Please design the arm that joins a gripper's palm to the axle its fingers swing on. Everything is in one plane. The datum is a 4.9 mm hole where a pin ties the arm between two cross beams. The pin's collar, 5.9 mm across and 1.5 mm thick, is centred on the joint between the arm and one of the beams, and must sink into both.

From there, a 4.8 mm cross axle at (0, -24) must be gripped. At (0, -16) another passes through and carries the air cylinders' feet. The finger axle at (32, 24) must be gripped too, with its cross turned 36.9° from x. Cross axles have 1.8 mm arms. Beams and bushes above and below leave 8.2 mm of thickness.

With the cylinders at full pressure, the finger axle pulls with up to 31 N toward -x and 3 N toward -y. It's used indoors and we need two a year, left and right from one shape if possible.

The axle positions suggest a beam with a knee. One leg runs down the palm with holes 8 mm apart, and the other follows a 3-4-5 triangle, so its 40 mm also divides into whole 8 mm steps: four and six holes.

The finger load bends the knee with 31 × 24 - 3 × 32 = 650 N mm. The beam is 7.4 mm wide and 7.8 mm thick. Across a pin hole its section modulus is about 46 mm³, so the stress is near 14 MPa, modest for printed resin. Between the holes I core it from both faces down to a 2.4 mm web.

The two end holes are crosses 4.75 mm across, slightly tight on the axles. The outer one is turned with its leg. The round holes are reamed. The beam is symmetrical about its mid-plane, so turning it over gives the other hand.

CAD program (CadQuery, mm):

```python
"""Bent beam 4x6."""

import math
import cadquery as cq

PITCH = 8
PLAY = 0.2  # an element is this much short of its pitches
THICK = PITCH - PLAY
TUBE_D = 6.5
HOLE_D = 4.9
SLEEVE_D = 6.8  # the wall round a pin hole
RECESS_D = 6.2
RECESS_H = 0.8
BEAM_W = 7.4
BEAM_POCKET = 4.8
WEB = 2.4
CROSS_D = 4.75  # a cross hole grips the axle's four tips
CROSS_ARM = 1.82
BENT_CORNERS = ((0, -3 * PITCH), (0, 0), (4 * PITCH, 3 * PITCH))  # 4 and 6 holes, on a 3-4-5 triangle
BENT_ANGLE = math.degrees(math.atan2(3, 4))


def leg(a, b):
    """The plane at the middle and the length of the straight between two corner holes."""
    middle = ((a[0] + b[0]) / 2, (a[1] + b[1]) / 2, 0)
    along = (b[0] - a[0], b[1] - a[1], 0)
    return cq.Plane(origin=middle, xDir=along, normal=(0, 0, 1)), math.dist(a, b)


def holes_of(corners):
    """The places of all holes, from one end of the beam to the other."""
    places = [corners[0]]
    for a, b in zip(corners, corners[1:]):
        count = round(math.dist(a, b) / PITCH)
        for k in range(1, count + 1):
            places.append((a[0] + (b[0] - a[0]) * k / count, a[1] + (b[1] - a[1]) * k / count))
    return places


def bar(plane, span):
    """One straight of the beam, with round ends."""
    return (
        cq.Workplane(plane)
        .workplane(offset=-THICK / 2)
        .slot2D(span + BEAM_W, BEAM_W)
        .extrude(THICK)
    )


def channel(plane, span):
    """The room over the web of one straight."""
    return (
        cq.Workplane(plane)
        .workplane(offset=WEB / 2)
        .rect(span, BEAM_POCKET)
        .extrude((THICK - WEB) / 2)
    )


def cross(across=CROSS_D, arm=CROSS_ARM):
    """The room of a cross hole along Z."""
    return (
        cq.Workplane("XY")
        .box(PITCH, arm, THICK)
        .union(cq.Workplane("XY").box(arm, PITCH, THICK))
        .intersect(cq.Workplane("XY").cylinder(THICK, across / 2))
    )


first, second = (leg(a, b) for a, b in zip(BENT_CORNERS, BENT_CORNERS[1:]))
holes = holes_of(BENT_CORNERS)
ends = [holes[0], holes[-1]]

# cored between the holes from both faces
sleeves = (
    cq.Workplane("XY", origin=(0, 0, WEB / 2))
    .pushPoints(holes)
    .circle(SLEEVE_D / 2)
    .extrude((THICK - WEB) / 2 - RECESS_H)
)
pockets = channel(*first).union(channel(*second)).cut(sleeves)
beam = bar(*first).union(bar(*second)).cut(pockets).cut(pockets.mirror("XY"))

# pin holes, with a recess at each mouth for a pin's collar or lip
pins = holes[1:-1]
bores = cq.Workplane("XY", origin=(0, 0, -THICK / 2)).pushPoints(pins).circle(HOLE_D / 2).extrude(THICK)
recesses = (
    cq.Workplane("XY", origin=(0, 0, THICK / 2 - RECESS_H))
    .pushPoints(pins)
    .circle(RECESS_D / 2)
    .extrude(RECESS_H)
)
beam = beam.cut(bores).cut(recesses).cut(recesses.mirror("XY"))

# cross holes at both ends
tubes = cq.Workplane("XY", origin=(0, 0, -THICK / 2)).pushPoints(ends).circle(TUBE_D / 2).extrude(THICK)
result = (
    beam.union(tubes)
    .cut(cross().translate((*ends[0], 0)))
    .cut(cross().rotate((0, 0, 0), (0, 0, 1), BENT_ANGLE).translate((*ends[1], 0)))
)
```
